Hang a 40 mm square servo motor of 0.6 kg behind a wall inside a robot's elbow, so that a belt can run between motor and wall. Take the motor's face and axis as datum. The wall is 42.5 mm ahead; two M5 screws come through it, 28 mm to each side of the axis and 4.9 mm towards the driven pulley. That pulley's axis is 41.9 mm away, and the screws pass through slots, so that motor and bracket slide 1.5 mm each way along that line to tighten the belt. Round the same axis a reducer, 64 mm across, stands 15.5 mm out of the wall towards the motor. The belt's middle plane is 13.5 mm ahead, its pull is about 40 N, and the motor's pulley is 32 mm across. The motor has a 30 mm pilot and four M3 threads on 46 mm. Motor and bracket enter by a 70 mm square opening, and the motor's frame earths the casting through this piece. 120 a year.

The wall is 42.5 mm from the motor and the belt needs the space between, so the bracket is a thin plate with two posts. I mill it in one piece from 6061 and leave it bare: a coating would break the earth path.

The plate is 4 mm thick, with a 30 mm bore for the pilot and four 3.4 mm holes. The posts reach the wall at the two screws, each with an M5 thread 10 mm deep. Their inner faces are 45 mm apart, which clears the 32 mm pulley by 6.5 mm on each side. The side towards the driven pulley stays open for the belt. The posts' nearest corners clear the reducer by 1.9 mm, and by 0.8 mm with the motor slid fully towards it.

Belt pull on the posts is slight: 40 N × 29 mm to the wall is 1.2 N m. Over the posts the bracket is 67 mm wide, so it passes the 70 mm opening.

CAD program (CadQuery, mm):

```python
"""Roll motor bracket."""

import math
import cadquery as cq

ELBOW_RISE = 35  # J4 above J3
ROLL_SEAM = 178  # J3 to the output face of J4
LEAD = 0.5  # lead-in chamfers
PITCH = {2.5: 0.45, 3: 0.5, 4: 0.7, 5: 0.8, 6: 1, 8: 1.25, 12: 1, 24: 1.5}
TAP_DRILL = {2.5: 2.05, 3: 2.5, 4: 3.3, 5: 4.2, 6: 5, 8: 6.8, 12: 11, 24: 22.5}
CLEAR = {2.5: 2.9, 3: 3.4, 4: 4.5, 5: 5.5, 6: 6.6, 8: 9, 10: 11}
O = (0, 0)


def polar(r, angle, centre=O):
    return (centre[0] + r * math.cos(math.radians(angle)), centre[1] + r * math.sin(math.radians(angle)))


ROLL_GEAR = dict(rise=20)
SMALL_MOTOR = dict(pilot=30, pcd=46, m=3)
ROLL_BELT = dict(pitch=3, teeth=61, driver=30, driven=36)


def pitch_radius(belt, teeth):
    return teeth * belt["pitch"] / (2 * math.pi)


def centres(belt):
    free = belt["pitch"] * (belt["teeth"] - (belt["driver"] + belt["driven"]) / 2)
    step = pitch_radius(belt, belt["driven"] - belt["driver"])
    return (free + math.sqrt(free ** 2 - 8 * step ** 2)) / 4


ROLL_SEAT = ROLL_SEAM - ROLL_GEAR["rise"]
BULKHEAD = ROLL_SEAT - 11
ROLL_MOTOR = (0, ELBOW_RISE - centres(ROLL_BELT))
ROLL_MOTOR_FACE = 102.5
ROLL_BRACKET = 4
ROLL_POSTS = [(28, -2), (-28, -2)]


def tangents(arcs):
    """For each arc of an outline: where it begins, its middle and where it ends."""
    ways = [math.degrees(math.atan2(b[1] - a[1], b[0] - a[0]) - math.acos((a[2] - b[2]) / math.dist(a[:2], b[:2]))) for a, b in zip(arcs, arcs[1:] + arcs[:1])]
    spans = []
    for k, (x, y, r) in enumerate(arcs):
        sweep = (ways[k] - ways[k - 1]) % 360
        spans.append([polar(r, ways[k - 1] + sweep * share, (x, y)) for share in (0, 0.5, 1)])
    return spans


def outline(arcs):
    """An outline is a list of arcs (x, y, radius), anticlockwise, joined by their tangents."""
    spans = tangents(arcs)
    wire = cq.Workplane("XY").moveTo(*spans[-1][2])
    for begin, middle, end in spans:
        wire = wire.lineTo(*begin).threePointArc(middle, end)
    return wire.close()


ROLL_BRACKET_HIGH = BULKHEAD - 2 - ROLL_MOTOR_FACE
ROLL_POST_AT = [(x, z - ROLL_MOTOR[1]) for x, z in ROLL_POSTS]
ROLL_BRACKET_PLAN = [(16, -16, 4.5), (*ROLL_POST_AT[0], 5.5), (16, 16, 4.5), (-16, 16, 4.5), (*ROLL_POST_AT[1], 5.5), (-16, -16, 4.5)]

# Pockets that leave the plate and its two posts
pockets = (
    cq.Workplane("XY", origin=(0, 0, ROLL_BRACKET))
    .rect(45, 70)
    .extrude(ROLL_BRACKET_HIGH - ROLL_BRACKET)
    .moveTo(0, -17)
    .rect(100, 30)
    .extrude(ROLL_BRACKET_HIGH - ROLL_BRACKET)
)

# Tapped holes in the posts: the drill goes three pitches past the thread
post_tops = cq.Workplane("XY", origin=(0, 0, ROLL_BRACKET_HIGH)).pushPoints(ROLL_POST_AT)
threads = post_tops.circle(5 / 2).extrude(-10)
drills = post_tops.circle(TAP_DRILL[5] / 2).extrude(-(10 + 3 * PITCH[5]))

# Motor pilot bore, with a lead-in
pilot = cq.Workplane("XY").circle(SMALL_MOTOR["pilot"] / 2).extrude(ROLL_BRACKET)

motor_holes = (
    cq.Workplane("XY")
    .polarArray(SMALL_MOTOR["pcd"] / 2, 45, 360, 4)
    .circle(CLEAR[SMALL_MOTOR["m"]] / 2)
    .extrude(ROLL_BRACKET)
)

result = (
    outline(ROLL_BRACKET_PLAN)
    .extrude(ROLL_BRACKET_HIGH)
    .cut(pockets)
    .cut(threads)
    .cut(drills)
    .cut(pilot)
    .faces("<Z")
    .edges(cq.selectors.RadiusNthSelector(-1))
    .chamfer(LEAD)
    .cut(motor_holes)
)
```
